People lift this pool cleaner with four fingers through a slot in its roof, and the slot needs a comfortable lining that leaves at least 95 x 32 mm free. The slot is 107.2 x 40.2 mm with 7.1 mm corners, in a roof 3.8 mm thick there, which is flat for 1.3 mm round the slot above and for 3.2 mm below, and slopes up beyond; ribs under the roof stand 34 mm from the slot's centre across its width and 68 mm along its length, and nothing may rise more than 3 mm above the slot's upper edge. One long side takes the whole 150 N lift, outdoors and in chlorinated water, and 20,000 are needed a year.

The lift pulls upward, so the insert goes in from below and carries a rim 2.5 mm wide that bears on the roof's underside. Along one long side that gives 150 / (2.4 x 107) = 0.6 MPa. If it were dropped in from above, its snaps would have to hold the whole lift.

As it is, two barbs on the long walls only keep it from falling out. Each is 53.5 mm long and reaches about 0.5 mm over the slot's upper edge. The top stands 2.3 mm above that edge.

It is injection moulded in ASA for sunlight. The 2.2 mm wall leaves an opening of 102.4 x 35.4 mm, and the lower inner edge, where the fingers pull, is rounded to 1.5 mm. The rim's lower outer edge, only 4.6 mm further out, would dig into the same fingers under the 150 N if it were square, so it is rounded to 1.5 mm too. The two roundings take 3 of those 4.6 mm, and the rest stays flat.

The model, in OpenSCAD:

```openscad
/*
Handle insert. It goes in from below, so that the lifting hand presses its rim against the roof. The barbs only keep it from dropping out.
The slot's centre lies at x = y = 0 and its upper edge at z = 239, since z is the height over the pool's floor.
*/

$fn = 96;

DRAFT = 1.0;
FINE_DRAFT = 0.6;  // the wall, inside and outside
PLAY = 0.2;
GRIP_SIZE = [107, 40];
GRIP_R = 7;
GRIP_RIM = 2.5;
GRIP_Z = 232;
GRIP_SEAT_Z = 239;
GRIP_WALL = 2.2;
GRIP_FLOOR = 3.8;
GRIP_SHOULDER_Z = GRIP_SEAT_Z - GRIP_FLOOR;
BARB = 0.6;
BARB_H = 2.2;
EDGE_R = 1.5;
EDGE_STEPS = 16;
eps = 0.01;

catch_z = GRIP_SEAT_Z + PLAY / 2;
top_z = catch_z + BARB_H;

// Points [radius, z] of a rounded lower edge, from the underside up to the drafted wall.
// r is the sharp edge's corner radius; side is 1 for the outer edge, -1 for the inner one.
function lower_edge(r, side, draft) =
    let (centre = r + side * EDGE_R * (tan(draft) - 1 / cos(draft)))
    [for (i = [0 : EDGE_STEPS])
        let (t = -90 + (90 - draft) * i / EDGE_STEPS)
        [centre + side * EDGE_R * cos(t), GRIP_Z + EDGE_R * (1 + sin(t))]];

// Spans a round child over the four corners of the grip
module rounded() {
    hull()
        for (x = [-1, 1], y = [-1, 1])
            translate([x * (GRIP_SIZE[0] / 2 - GRIP_R), y * (GRIP_SIZE[1] / 2 - GRIP_R), 0])
                children();
}

// A rounded block between two points [corner radius, z]
module tapered(low, high) {
    rounded()
        translate([0, 0, low[1]])
            cylinder(h = high[1] - low[1], r1 = low[0], r2 = high[0]);
}

module rim() {
    r = GRIP_R + GRIP_RIM;
    edge = lower_edge(r - (GRIP_SHOULDER_Z - GRIP_Z) * tan(DRAFT), 1, DRAFT);
    rounded()
        rotate_extrude()
            polygon(concat([[0, GRIP_Z]], edge, [[r, GRIP_SHOULDER_Z], [0, GRIP_SHOULDER_Z]]));
}

module wall() {
    tapered([GRIP_R + eps * tan(FINE_DRAFT), GRIP_SHOULDER_Z - eps],
            [GRIP_R - (top_z - GRIP_SHOULDER_Z) * tan(FINE_DRAFT), top_z]);
}

// Snap barbs on the long walls
module barbs() {
    for (side = [-1, 1]) {
        y = side * GRIP_SIZE[1] / 2;
        rotate([90, 0, 90])
            linear_extrude(GRIP_SIZE[0] / 2, center = true)
                polygon([
                    [y - side, catch_z],
                    [y + side * BARB, catch_z],
                    [y + side * BARB, catch_z + 0.5],
                    [y - side * 0.2, top_z - 0.1],
                    [y - side, top_z - 0.1]
                ]);
    }
}

// The opening flares at its lower edge; each layer runs on by eps along its own slope
module opening() {
    r = GRIP_R - GRIP_WALL;
    points = concat(lower_edge(r, -1, FINE_DRAFT),
                    [[r - (top_z - GRIP_Z) * tan(FINE_DRAFT), top_z]]);
    for (i = [0 : len(points) - 2]) {
        low = points[i];
        high = points[i + 1];
        run_on = (high - low) * eps / (high[1] - low[1]);
        tapered(low - run_on, high + run_on);
    }
}

difference() {
    union() {
        rim();
        wall();
        barbs();
    }
    // Both lower edges are rounded, since the fingers hook round the whole rim
    opening();
}
```
